Between the upper and lower motor of each drone arm there are screws, plugs and cables that need closing in. Design the cover for the +y side. Another piece closes the -y side and meets yours at y = 0.

Datum: where the rotor axis crosses the arm's tube. x points outward along the arm, z along the rotor axis.

- M4 threads wait in two lugs at x = 0, y = 36, z = ±25.
- The motor mounts' plates at z = ±32 reach x = ±58.5, y = 39.5, with 6 mm corners.
- Turning motor shells, 111 mm across, begin at z = ±50 and go outward.
- A speed controller lies beside the tube, which drops 5° toward +x. Its box is 57 mm high, reaches 57 mm out from the tube's axis and ends at x = -63. Its plugs stick out toward the motors and must be covered.

It carries no load beyond wash, knocks and a nightly hosing with pesticide about. 120,000 a year.

PP suits a cover that is knocked and soaked in pesticide but carries nothing. It is injection moulded with a 2 mm wall, which thins to 1.6 mm where the outer end slopes most, and parted at the seam, so the mould opens straight along y without slides.

- The barrel is widest, 66 mm to the side, over the mount plates. It narrows to 60 mm at z = ±62. There it overlaps the turning shells by 12 mm and clears them by 2.5 mm at the side.
- It bulges further along x, where the mounts' corners are.
- A square neck runs inboard to x = -75, 12 mm past the controller's end at the seam and, with its draft, 8 mm at the side, and so closes over the plugs. It follows the tube's 5° slope.
- Two bosses reach in to the lugs at y = 36. The screw heads sit at the bottom of 10 mm wells on 2 mm of plastic, so short M4 x 10 screws do.
- The edge stops 0.2 mm before the middle, so the screws seat on the lugs before the halves touch.

CAD program (CadQuery, mm):

```python
"""Motor guard."""

from math import sqrt
import cadquery as cq

SIDES = (-1, 1)  # lower and upper screw
DRAFT = 1
SHUT_OFF = 3.5
CLEAR = {2.9: 3.2, 3: 3.4, 3.5: 3.9, 4: 4.5, 5: 5.5}
POD_LEAN = 5
MOUNT_SIDE = 36
GUARD = [(-62, 60, 1, 2), (-38, 66, 6.5, 14), (38, 66, 6.5, 14), (62, 60, 1, 2)]  # height, radius, inward and outward bulge
GUARD_SCREW_Z, GUARD_T = 25, 2
GUARD_NECK = (-75, 70, 61)  # closes over the speed controllers' ends and plugs: its end, height and half width


def oblong(z, r, inward, outward):
    """A round-ended outline at height z, its ends drawn as quarter arcs."""
    k = r * sqrt(0.5)
    return (
        cq.Workplane("XY", origin=(0, 0, z))
        .moveTo(-inward - r, 0)
        .threePointArc((-inward - k, -k), (-inward, -r))
        .lineTo(outward, -r)
        .threePointArc((outward + k, -k), (outward + r, 0))
        .threePointArc((outward + k, k), (outward, r))
        .lineTo(-inward, r)
        .threePointArc((-inward - k, k), (-inward - r, 0))
        .close()
        .val()
    )


def guard_body(inset):
    sections = [oblong(z, r - inset, inward, outward) for z, r, inward, outward in GUARD]
    barrel = cq.Workplane(obj=cq.Solid.makeLoft(sections, True))
    end, high, half = GUARD_NECK
    length = 20 * inset - end
    neck = (
        cq.Workplane("ZX")
        .center(0, -length / 2)
        .rect(high - 2 * inset, length)
        .extrude(half - inset, taper=SHUT_OFF)
        .rotate((0, 0, 0), (0, 1, 0), POD_LEAN)
    )
    return barrel.union(neck)


def screw_posts(d, start, end, draft=0):
    """Round posts on the screw axes, from one level of y down to another; draft narrows them toward the end."""
    screws = [(0, s * GUARD_SCREW_Z) for s in SIDES]
    return (
        cq.Workplane("XZ", origin=(0, start, 0))
        .pushPoints(screws)
        .circle(d / 2)
        .extrude(start - end, taper=draft)
    )


def make_motor_guard():
    side = GUARD[1][1]
    half_space = cq.Workplane("XY").box(300, 100, 200, centered=(True, False, True)).translate((0, 0.2, 0))
    return (
        guard_body(0)
        .cut(guard_body(GUARD_T))
        .intersect(half_space)
        .union(screw_posts(14, side - 1, MOUNT_SIDE, DRAFT))
        .cut(screw_posts(10, side, MOUNT_SIDE + 2, DRAFT))
        .cut(screw_posts(CLEAR[4], side, 0))
    )


result = make_motor_guard()
```
